All the electrical leads of a steered drive wheel end at eight rear-mounted sockets, and this part holds them upright at the edge of a 25 mm thick steel carrier: one socket with an M32 thread, one M25 and six M16, with nuts 36, 30 and 19 mm across flats. It is held by two M8 screws in the carrier's flat edge, 14 and 72 mm to the right of the datum line (seen from the carrier) and 12.5 mm above the carrier's underside; the flat starts at that line, and from 83 mm to its left a lug of the carrier stands out in the way. Two switch leads rise 33 mm either side of the line. Someone may tug a plug with 100 N, and 300 are needed a year.

Eight round holes and two screw holes in one plane make this a flat laser-cut plate. S355, 4 mm thick, is stiff enough: 100 N on the highest sockets, 110 mm above the screws, gives 11 N·m. Along the screw line 80 mm of width remains, so the stress is about 51 MPa, a seventh of the yield stress, and a strip of that width and 110 mm long bends by 0.5 mm.

The plate is 172 mm wide and 142 mm high. Only its right half reaches down to the carrier's flat edge. The left half's lower edge slopes up to 36 mm, 11 mm clear of the carrier's lug.

The M32 socket sits in the middle near the top, with the others round it. The two switch sockets are at 33 mm either side, in line with their switches, so those leads run short. Each socket hole is 0.6 mm larger than its thread, enough to drop the socket through from behind before its nut goes on. The plate's corners are rounded to 5 mm, since hands reach past them to the plugs. Rounded corners alone would leave the laser-cut edges sharp enough to cut those hands, so all edges, the holes' too, are broken by 0.4 mm on both faces before the plate is painted. The smallest nuts, 19 mm across flats, still reach 0.8 mm past the broken edges of their holes.

CAD program (CadQuery, mm):

```python
"""Socket plate, laid flat: x runs right from the datum line and y up from the carrier's underside, seen from the carrier, which is on the +z side."""

import math
import cadquery as cq

CLEAR = {3: 3.4, 4: 4.5, 5: 5.5, 6: 6.6, 8: 9, 10: 11, 12: 13.5}


def circle(d, count, start=0, z=0, centre=(0, 0)):
    """Points evenly spaced on a circle of diameter d."""
    turns = [math.radians(start + 360 * k / count) for k in range(count)]
    return [(centre[0] + d / 2 * math.cos(a), centre[1] + d / 2 * math.sin(a), z) for a in turns]


def polar(r, angle, z=0):
    return circle(2 * r, 1, angle, z)[0]


CARRIER_T = 25
CARRIER_R = 150
SWITCH_R = 129
SWITCH_ANGLES = (75, 105)
SOCKET_PLATE_W, SOCKET_PLATE_H, SOCKET_PLATE_T, SOCKET_PLATE_R, SOCKET_KNEE = 172, 142, 4, 5, 36
SOCKET_SCREWS = [(x, CARRIER_R, CARRIER_T / 2) for x in (14, 72)]
SOCKET_COLUMN, SOCKET_ROWS = 64, (59, 95, 123)
SOCKET_ROOM = 0.6
EDGE_BREAK = 0.4  # on all laser-cut edges, both faces
SOCKETS = {  # places, mounting thread, poles, angle of the coding key; the M16 ones take M12 plugs to IEC 61076-2, and no plug fits a socket of another kind
    "Traction": ([(0, 115)], 32, 3, 90), "Servo": ([(-SOCKET_COLUMN, SOCKET_ROWS[0])], 25, 4, 45), "Brake": ([(SOCKET_COLUMN, SOCKET_ROWS[0])], 16, 4, 135),
    "Switch": ([(polar(SWITCH_R, angle)[0], 78) for angle in SWITCH_ANGLES], 16, 4, 45), "Servo encoder": ([(-SOCKET_COLUMN, SOCKET_ROWS[1])], 16, 12, 45),
    "Steering encoder": ([(-SOCKET_COLUMN, SOCKET_ROWS[2])], 16, 5, 180), "Motor encoder": ([(SOCKET_COLUMN, SOCKET_ROWS[2])], 16, 8, 20)}


def drill(body, spots, d):
    return body.faces(">Z").workplane(origin=(0, 0, 0)).pushPoints(spots).hole(d)


def socket_plate_outline():
    half = SOCKET_PLATE_W / 2
    points = [(0, 0), (half, 0), (half, SOCKET_PLATE_H), (-half, SOCKET_PLATE_H), (-half, SOCKET_KNEE), (-SOCKET_KNEE, SOCKET_KNEE), (0, 0)]
    return cq.Sketch().polygon(points).vertices().fillet(SOCKET_PLATE_R).reset()


plate = cq.Workplane("XY").placeSketch(socket_plate_outline()).extrude(SOCKET_PLATE_T)
plate = drill(plate, [(x, z) for x, _, z in SOCKET_SCREWS], CLEAR[8])
for spots, thread, _, _ in SOCKETS.values():
    plate = drill(plate, spots, thread + SOCKET_ROOM)
plate = plate.faces("|Z").edges().chamfer(EDGE_BREAK)

result = plate
```
